Knees and clothing come close to the pulley of a motor under a sewing table. This part covers it. Datum: the middle of the belt groove, on the shaft axis; "out" is away from the motor.

- Pulleys up to 115 mm across; 10 mm belt, leaving upward.
- Shaft end and M12 nut reach 23.5 mm out.
- It mounts over a fixed inner guard that spans 112° on the lower side, and whose outside tapers from 130.6 mm across at 1 mm in to 131.5 mm at 23 mm in.
- Two M5 threaded points on that guard, 9 mm in, 45° either side of straight down.
- It must turn at least 20° each way to clear the belt, and come off to change pulleys.
- Casing lugs begin 23 mm in; a spring passes below, 83 mm from the axis.
- 30,000 a year, indoors, with oil mist.

The shape is a shallow drum, open where the belt leaves. At this quantity I mould it in ABS with a 3 mm wall. Its 1.2° draft is the same taper as the inner guard's, so it slides on and seats over the inner guard's whole arc.

The outside is 135 mm across at the front, well clear of the spring. The rim ends 21 mm in, 2 mm before the casing's lugs. The side wall is cut away over about half the circumference for the belt. A strip 7.5 mm deep is left at the front, so the opening still has a stiff edge, and it stays 15 mm clear of the belt.

The front face lies inside at 24.5 mm, only 1 mm from the shaft's end, so its centre is raised by 3 mm. Two slots, 58 × 5.5 mm, pass the M5 screws and allow about 22° each way. They need slides in the mould.

The model, in OpenSCAD:

```openscad
// Outer guard. The middle of the belt groove is at z = -105.5, on the axis; z runs toward the motor and x points down.

$fn = 96;

GUARD_AT = -133;
GUARD_L = 48.5;
GUARD_R = 67.7;
GUARD_T = 3;
GUARD_DRAFT = 1.2;
GUARD_RIM = 7.5;
GUARD_ARC = 93;
GUARD_SLOT_AT = -96.5;
GUARD_SLOT_ANGLE = 45;
GUARD_SLOT_L = 58;
GUARD_SLOT_W = 5.5;

rim = GUARD_AT + GUARD_L;
inside = GUARD_AT + GUARD_T;

function polar(r, angle) = r * [cos(angle), sin(angle)];

function guard_bore(z) = GUARD_R - GUARD_T + (z - GUARD_AT) * tan(GUARD_DRAFT);

function unit(v) = v / norm(v);

// Points of an arc of radius r that rounds corner p between its neighbours.
function round_corner(before, p, after, r) =
    let (
        a = unit(before - p),
        b = unit(after - p),
        half = acos(a * b) / 2,
        centre = p + unit(a + b) * r / sin(half),
        first = p + a * r / tan(half) - centre,
        start = atan2(first[1], first[0]),
        sweep = sign(cross(-a, b)) * (180 - 2 * half),
        steps = ceil(abs(sweep) / 7.5)
    )
    [for (i = [0:steps]) centre + polar(r, start + sweep * i / steps)];

function xy(c) = [c[0], c[1]];

// An outline through corners [x, y], or [x, y, radius] where they are round.
module outline(corners) {
    n = len(corners);
    polygon([
        for (i = [0:n - 1])
            let (c = corners[i])
            each len(c) > 2
                ? round_corner(xy(corners[(i + n - 1) % n]), xy(c), xy(corners[(i + 1) % n]), c[2])
                : [c]
    ]);
}

// Revolves corners [r, z] about z.
module spin(corners) {
    rotate_extrude($fn = 180)
        outline(corners);
}

// Where the outer guard's wall is left open for the belt.
module guard_gap() {
    top = rim + 30;
    bottom = GUARD_AT + GUARD_RIM;
    edge = polar(160, GUARD_ARC - 1) - [4, 0];
    lean = atan2(edge[1], edge[0]) - 90;

    intersection_for (side = [-1, 1])
        translate([4, 0, 0])
            rotate(side * lean)
                rotate([90, 0, 0])
                    linear_extrude(height = 400, center = true)
                        outline([
                            [0, top],
                            [-200, top],
                            [-200, bottom],
                            [-(top - bottom) * tan(3), bottom, 2]
                        ]);
}

module guard_slot(side) {
    rotate(side * GUARD_SLOT_ANGLE)
        translate([58, 0, GUARD_SLOT_AT])
            rotate([90, 0, 90])
                linear_extrude(height = 80)
                    hull()
                        for (end = [-1, 1])
                            translate([end * (GUARD_SLOT_L - GUARD_SLOT_W) / 2, 0])
                                circle(d = GUARD_SLOT_W);
}

module guard() {
    difference() {
        spin([
            [0, GUARD_AT - 3],
            [24.5, GUARD_AT - 3, 1.5],
            [26, GUARD_AT, 1],
            [GUARD_R, GUARD_AT, 4],
            [guard_bore(rim) + GUARD_T, rim],
            [guard_bore(rim), rim],
            [guard_bore(inside), inside, 1.2],
            [23.8, inside, 2],
            [22.3, inside - 3, 1],
            [0, inside - 3]
        ]);
        guard_gap();
        guard_slot(-1);
        guard_slot(1);
    }
}

guard();
```
